A pipette holds its disposable syringe by a round flange, 24 mm across. Two of these springs, one on each side, press the flange down on its seat. 16,000 a year.

- Force: about 6 N each. The user slides the syringe in by hand, and all resistance together may reach 15 N.
- Datum: the syringe's axis and the flange's upper face.
- Above the flange: a fixed plastic wall, 1.5 mm away, from 13 mm in front of the axis to 11.6 mm behind it. It has a 1.6 mm hole for each spring, 9.8 mm in front of the axis and 10.5 mm to the side.
- Movement: the flange comes in from behind, square to the axis. While the syringe fills, it may rise 0.15 mm toward the wall.
- Room sideways: from 8.6 to 12.4 mm off the centre plane.
- Wiped with water or isopropanol; 15 to 40 °C.

With 1.5 mm of height, a coil spring has no room, so I use a bowed strip. It is stamped and bent from stainless spring steel 301, 3.4 × 0.25 mm, and fits either side.

- **Ends:** one is riveted through a 1.6 mm hole. The other only rests on the wall, 20.7 mm away, because the bow grows longer as it flattens. Even then the foot stays about 0.5 mm inside the wall's edge.
- **Crest:** 2 mm high, so the flange presses it back 0.5 mm. It lies 1.7 mm behind the syringe's axis.
- **Force:** held at the rivet head and resting on its foot, the span is 19.4 mm. 768 × 854 N mm² / (7 × 19.4³) = 12.8 N/mm, so 0.5 mm gives about 6 N.
- **Stress:** with the flange raised, 0.65 mm gives 8.3 N. 3/16 × 8.3 × 19.4 / 0.035 mm³ = 860 N/mm², which calls for spring-hard strip.
- **Slopes:** 11° on both legs, so the flange rides up gently on the way in and out.
- **Bends:** 2 mm inside radius, eight thicknesses, so hard strip doesn't crack.

The part in build123d (millimetres):

```python
"""Flange spring. The origin is the rivet hole at the wall's face; X runs to the back, Z down to the flange."""

import math
from build123d import *

RIVET_HOLE = 1.6
BOW_W, BOW_T, BOW_R, BOW_RUN = 3.4, 0.25, 2, [(4.3, 11), (8.8, -22), (9, 0)]  # flange spring, 6 N when pressed back 0.5
BOW_TAIL = 2.3


def make_leaf(run, width, thick, radius, hole_at, hole):
    """A spring strip along X with its hole at the origin, bent toward the flange (+) or the wall (-) after each straight."""
    with BuildPart() as leaf:
        end = Plane.YZ.offset(-hole_at) * Pos(0, thick / 2) * Face.make_rect(width, thick)
        for length, angle in run:
            way = end.normal_at()
            extrude(end, amount=length)
            end = Pos(way * length) * end
            if angle:
                up = way.cross(Vector(0, 1, 0)) * math.copysign(radius + thick / 2, angle)
                axis = Axis(end.center() + up, (0, -angle, 0))
                revolve(end, axis, abs(angle))
                end = end.rotate(axis, abs(angle))
        Cylinder(hole / 2, 1, mode=Mode.SUBTRACT)
    return leaf.part


BOW = (BOW_RUN, BOW_W, BOW_T, BOW_R, BOW_TAIL, RIVET_HOLE)

result = make_leaf(*BOW)
```
